Please close the front of an oven body between two chamber openings, one above the other. Work from the middle of the frame rail behind: X across, Z up. The rail is a 38.1 mm tube whose face lies 1.5 mm behind the front surface of the side stiles, and it takes M5 screws at X -400, 0 and 400. Its holes are drilled after welding and can be 0.8 mm out. The stiles' edges stand at X ±455. The lower opening ends at Z -111.5 and the upper one begins at Z 58.5. A rubber sleeve 26 mm deep is glued along each of those edges, and 5 mm beyond it is a chamber flange that may reach 160 °C. Nothing loads the piece but the light touch of the door's seal. 300 a year.

A strip of 1.52 mm DC01 fills the step in front of the rail, so its face comes flush with the stiles. It is 170 mm high, from one opening to the next.

Both long edges are folded back 30 mm. The returns give the 26 mm rubber sleeves their gluing faces, and they keep a 909 mm strip straight between its screws. I leave 0.5 mm at each end to the stiles, enough to fit it without forcing.

The rail isn't midway between the openings, so the screw line sits 58.5 mm below the top edge and 111.5 mm above the bottom one. The three holes are 6.6 mm for M5, to suit holes drilled in a welded frame.

Laser cutting and two folds need no special tool. Powder coat finishes it, with the screw seats masked for earthing.

The model, in CadQuery:

```python
"""Middle fascia."""

import cadquery as cq

SKIN = 1.52
WALL = 3.04
BEND_R = 2
SEAM = 0.5
TUBE = 38.1
DEEP_TUBE = 63.5
LOOSE = {5: 6.6, 6: 8}  # where a panel's screws go into the welded frame, whose holes are drilled after welding
BASE_Z = 120
TIERS, PITCH = range(3), 560
MOUTH_X, MOUTH_Z, MOUTH_RETURN = 455, 195, 30  # half sizes of the opening round each flange
SILL_T = 9.525
FRAME_Z = BASE_Z + SILL_T
BEARER_Z = [FRAME_Z + DEEP_TUBE / 2 + i * PITCH for i in TIERS]
FRONT_RAIL_Z = [FRAME_Z + TUBE / 2 + i * PITCH for i in TIERS] + [1770]
FASCIA_SCREW_X = (-400, 0, 400)
ROOM_H = 300
LINER_Z = ROOM_H / 2 + WALL
RIB_H = 40
PAD_T = 16
CHAMBER_Z = [z + DEEP_TUBE / 2 + PAD_T + RIB_H + LINER_Z for z in BEARER_Z]


def block(width, depth, bottom, top, front, radius):
    """A block whose two long front edges are round."""
    return (
        cq.Workplane("XY", origin=(0, front, bottom))
        .box(width, depth, top - bottom, centered=(True, False, False))
        .edges("|X and <Y")
        .fillet(radius)
    )


rail = 1
low = CHAMBER_Z[0] + MOUTH_Z
high = CHAMBER_Z[1] - MOUTH_Z

low, high = low - FRONT_RAIL_Z[rail], high - FRONT_RAIL_Z[rail]
width = 2 * (MOUTH_X - SEAM)

outside = block(width, MOUTH_RETURN, low, high, 0, BEND_R + SKIN)
inside = block(width + 2, MOUTH_RETURN, low + SKIN, high - SKIN, SKIN, BEND_R)

result = (
    outside.cut(inside)
    .copyWorkplane(cq.Workplane("XZ"))
    .pushPoints([(x, 0) for x in FASCIA_SCREW_X])
    .hole(LOOSE[5])
)
```
